Design the upper plate of a 0.7 kg indoor rover, which carries 0.3 kg and is also what people lift the rover by. Measure from its centre, front at -y. Uprights below have barbed tabs, 12.6 x 3.175 mm, lengthwise at x = ±39.3, y = 0 and ±66.6 mm, and crosswise at x = 0, y = -82.2 mm, with the same station free at the rear; two board holders above have 8.9 mm lengthwise tabs at x = ±20.2, y = 56.1 mm. All barbs catch at 3.475 mm. A servo sits at y = -46.7 mm: case 20.2 x 40.7 mm, long side along y, ear holes 9.8 x 48.2 mm apart, a 1.2 mm rib under each ear. Accessories need a central 12.7 mm bore, eight 3.56 mm holes on a 19.56 mm circle, four on a 38.1 mm circle, and pairs at x = ±13.47, y = ±82.2 mm. Motor plugs of 5.8 x 6.9 mm must pass through. Tyres begin at x = ±63.5 mm. Yearly need: 1,500.

Most holes are given, so the work is to fit them into one plate and keep enough material between them. I laser-cut it from 3.175 mm ABS sheet, which leaves the barbs 0.3 mm and insulates under a circuit board.

The servo bay is 20.5 x 41.5 mm, with a narrow keyhole at each end for the rib. The least material there is 2.0 mm, between bay and screw holes. For the plugs I cut two ovals, 12.7 x 27 mm, at x = ±26.7 mm. A plug's diagonal is 9 mm, so it passes at any angle, and 4.5 mm remains between oval and side slot.

Lifting is the worst steady load. Taken at the middle of the 78.6 mm span, 6.9 N gives 135 N mm. The centre line still has about 96 mm of material after all cuts, so the average bending stress is 135 / 161 = 0.8 MPa.

The outline is 113 x 174.6 mm, 7 mm inside the tyres.

The part in FreeCAD (millimetres):

```python
"""Top deck."""

import math
import FreeCAD as App
import Part
from FreeCAD import Vector

INCH = 25.4
SHEET = INCH / 8
SHEET_PLAY = 0.3  # takes up the scatter of the sheet's thickness and of the cut
SLOT_WIDTH = SHEET + SHEET_PLAY
SLOT_LENGTH = INCH / 2
DECK_WIDTH = 113
DECK_LENGTH = 174.6
DECK_END_WIDTH = 70.5
END_SLOT_Y = 82.2
HUB_BORE = INCH / 2  # Actobotics hub pattern: 1/2 inch bore, eight 0.140 inch holes on 0.770 inch
HUB_CIRCLE = 0.77 * INCH
HUB_HOLE = 0.14 * INCH
HUB_HOLES = 8
WIDE_PITCH = 1.5 * INCH * math.cos(math.radians(45))  # Actobotics 1.5 inch pattern
OVAL_PITCH, OVAL_LENGTH, OVAL_WIDTH = 53.4, 27, 12.7
SERVO_Y = -46.7
SERVO_BAY = (20.5, 41.5)  # standard-size hobby servo, whose case is up to 20.2 x 40.7
SERVO_PITCH = (9.8, 48.2)
SERVO_HOLE = 2.7
SERVO_KEY_PITCH, SERVO_KEY_WIDTH = 49.4, 1.4
SIDE_PITCH = 78.6
SIDE_LENGTH = 155
SIDE_TAB_PITCH = 66.6
SIDE_TABS = 3
CLIP_PITCH, CLIP_Y = 40.4, 56.1
CLIP_SLOT = 9


def grid(x_pitch, y_pitch, x_count, y_count):
    """Points of a grid centred on the origin."""
    return [((i - (x_count - 1) / 2) * x_pitch, (j - (y_count - 1) / 2) * y_pitch)
            for i in range(x_count) for j in range(y_count)]


def hole(x, y, diameter):
    return Part.makeCylinder(diameter / 2, SHEET, Vector(x, y, 0))


def slot(x, y, width, length):
    return Part.makeBox(width, length, SHEET, Vector(x - width / 2, y - length / 2, 0))


def round_ended(side, end_y):
    """A solid with the given right side, the same side turned half round, and arcs through +-end_y."""
    right = [Vector(x, y, 0) for x, y in side]
    left = [Vector(-x, -y, 0) for x, y in side]
    top = Part.Arc(right[-1], Vector(0, end_y, 0), left[0]).toShape()
    bottom = Part.Arc(left[-1], Vector(0, -end_y, 0), right[0]).toShape()
    edges = Part.makePolygon(right).Edges + [top] + Part.makePolygon(left).Edges + [bottom]
    return Part.Face(Part.Wire(edges)).extrude(Vector(0, 0, SHEET))


def hub_pattern():
    holes = [hole(0, 0, HUB_BORE)]
    for i in range(HUB_HOLES):
        angle = 2 * math.pi * i / HUB_HOLES
        holes.append(hole(HUB_CIRCLE / 2 * math.cos(angle), HUB_CIRCLE / 2 * math.sin(angle), HUB_HOLE))
    return holes


def oval():
    straight = (OVAL_LENGTH - OVAL_WIDTH) / 2
    return round_ended([(OVAL_WIDTH / 2, -straight), (OVAL_WIDTH / 2, straight)], OVAL_LENGTH / 2)


def servo_opening():
    """The servo bay with its key slots, each of which ends in a round hole."""
    x, y = SERVO_BAY[0] / 2, SERVO_BAY[1] / 2
    key_x = SERVO_KEY_WIDTH / 2
    key_y = SERVO_KEY_PITCH / 2 - math.sqrt((SERVO_HOLE / 2) ** 2 - key_x ** 2)
    side = [(key_x, -key_y), (key_x, -y), (x, -y), (x, y), (key_x, y), (key_x, key_y)]
    return round_ended(side, SERVO_KEY_PITCH / 2 + SERVO_HOLE / 2)


def deck_blank():
    """The outline, the slots for the uprights below, and the pair of accessory holes at each end."""
    corners = [(DECK_WIDTH / 2, -SIDE_LENGTH / 2), (DECK_WIDTH / 2, SIDE_LENGTH / 2),
               (DECK_END_WIDTH / 2, DECK_LENGTH / 2), (-DECK_END_WIDTH / 2, DECK_LENGTH / 2),
               (-DECK_WIDTH / 2, SIDE_LENGTH / 2), (-DECK_WIDTH / 2, -SIDE_LENGTH / 2),
               (-DECK_END_WIDTH / 2, -DECK_LENGTH / 2), (DECK_END_WIDTH / 2, -DECK_LENGTH / 2)]
    outline = Part.makePolygon([Vector(x, y, 0) for x, y in corners + corners[:1]])
    blank = Part.Face(outline).extrude(Vector(0, 0, SHEET))
    cuts = [slot(x, y, SLOT_WIDTH, SLOT_LENGTH) for x, y in grid(SIDE_PITCH, SIDE_TAB_PITCH, 2, SIDE_TABS)]
    cuts += [slot(x, y, SLOT_LENGTH, SLOT_WIDTH) for x, y in grid(0, 2 * END_SLOT_Y, 1, 2)]
    cuts += [hole(x, y, HUB_HOLE) for x, y in grid(WIDE_PITCH, 2 * END_SLOT_Y, 2, 2)]
    return blank.cut(cuts)


cuts = hub_pattern()
cuts += [hole(x, y, HUB_HOLE) for x, y in grid(WIDE_PITCH, WIDE_PITCH, 2, 2)]
cuts += [oval().translated(Vector(x, y, 0)) for x, y in grid(OVAL_PITCH, 0, 2, 1)]
cuts += [slot(x, CLIP_Y + y, SLOT_WIDTH, CLIP_SLOT) for x, y in grid(CLIP_PITCH, 0, 2, 1)]
cuts.append(servo_opening().translated(Vector(0, SERVO_Y, 0)))
cuts += [hole(x, SERVO_Y + y, SERVO_HOLE) for x, y in grid(*SERVO_PITCH, 2, 2)]

result = deck_blank().cut(cuts)
Part.show(result)
```
